Two 7203 ball bearings carry the screw of an electric cylinder, and something must clamp their outer rings into an aluminium block. The outer rings are 40 mm outside and 31.5 mm inside, and stand 0.4 mm above the floor of a round recess, 60.2 mm across. Four M4 holes, 13 mm deep, lie in that floor on a 50 mm circle. The screw's 25 mm thread passes through the middle, and the inner rings turn with it at up to 1,030 rpm.

If the drive stalls on its inner stop, the screw pulls the bearings out of the block with 13 kN for up to 3 s. In use the pull stays under 4.8 kN. The recess is 16 mm deep, and screw heads must stay inside it. The place is greasy and closed. We build 240 a year.

A plain ring does this job: 60 mm outside, 33 mm inside, 6 mm thick. The 33 mm bore clears the turning inner rings and still bears on the outer ones. The ring touches only the bearings, as they stand 0.4 mm proud, so all the screw force clamps them.

The stall load decides material and thickness. Four M4 screws share 13 kN at 370 MPa, which class 8.8 holds. The ring bends between the middle of the outer ring's face and the screws: 13,000 × 7 / 2π = 14.5 N m over (13.5 − 4.5) × 6² / 6 = 54 mm³ gives about 270 MPa. That is close to the yield of drawn steel bar of this size, and four screws don't spread the load evenly, so the stall must be tested. Aluminium of this thickness would have no margin left.

Tightening the screws bends the ring too, so they get only 1.5 N m. That clamps the bearings with about 8 kN, against 4.8 kN in use. The usual 3 N m for class 8.8 would press with about 16 kN and bend the ring to about 330 MPa, more than the stall does.

It is turned from free-cutting steel, then drilled with four 4.5 mm holes. With 4 mm heads on top it takes about 10 of the 16 mm of depth.

The model, in build123d:

```python
"""Bearing retainer."""

import math
from build123d import *

LEAD_IN = 0.5  # chamfer of the ring's outer edges
CLEAR = {4: 4.5, 5: 5.5, 6: 6.6, 8: 9}
BLOCK_BORE = 33
RETAINER_D = 60
RETAINER_T = 6
RETAINER_M = 4
RETAINER_PCD = 50
UP = (Align.CENTER, Align.CENTER, Align.MIN)


def polar(radius, angle, z=0):
    return Vector(radius * math.cos(math.radians(angle)), radius * math.sin(math.radians(angle)), z)


def circle_of(pcd, angles=(45, 135, 225, 315)):
    return [(polar(pcd / 2, a).X, polar(pcd / 2, a).Y) for a in angles]


def at_height(points, z):
    return [(x, y, z) for x, y in points]


def rims(part, *which):
    """The circular edges of these (diameter, height) pairs, for chamfers."""
    return [e for e in part.edges().filter_by(GeomType.CIRCLE) if any(abs(2 * e.radius - d) < 0.005 and abs(e.arc_center.Z - z) < 0.005 for d, z in which)]


def bore(d, z0, z1, places=((0, 0),)):
    """A flat-bottomed bore between two heights, in the part being built."""
    with Locations(*at_height(places, z0)):
        Cylinder(d / 2, z1 - z0, align=UP, mode=Mode.SUBTRACT)


def boss(d, z0, z1):
    """A round step between two heights, on the part being built."""
    with Locations((0, 0, z0)):
        Cylinder(d / 2, z1 - z0, align=UP)


with BuildPart() as ring:
    boss(RETAINER_D, 0, RETAINER_T)
    bore(BLOCK_BORE, 0, RETAINER_T)
    chamfer(rims(ring, (RETAINER_D, 0), (RETAINER_D, RETAINER_T)), LEAD_IN)
    bore(CLEAR[RETAINER_M], 0, RETAINER_T, circle_of(RETAINER_PCD))

result = ring.part
```
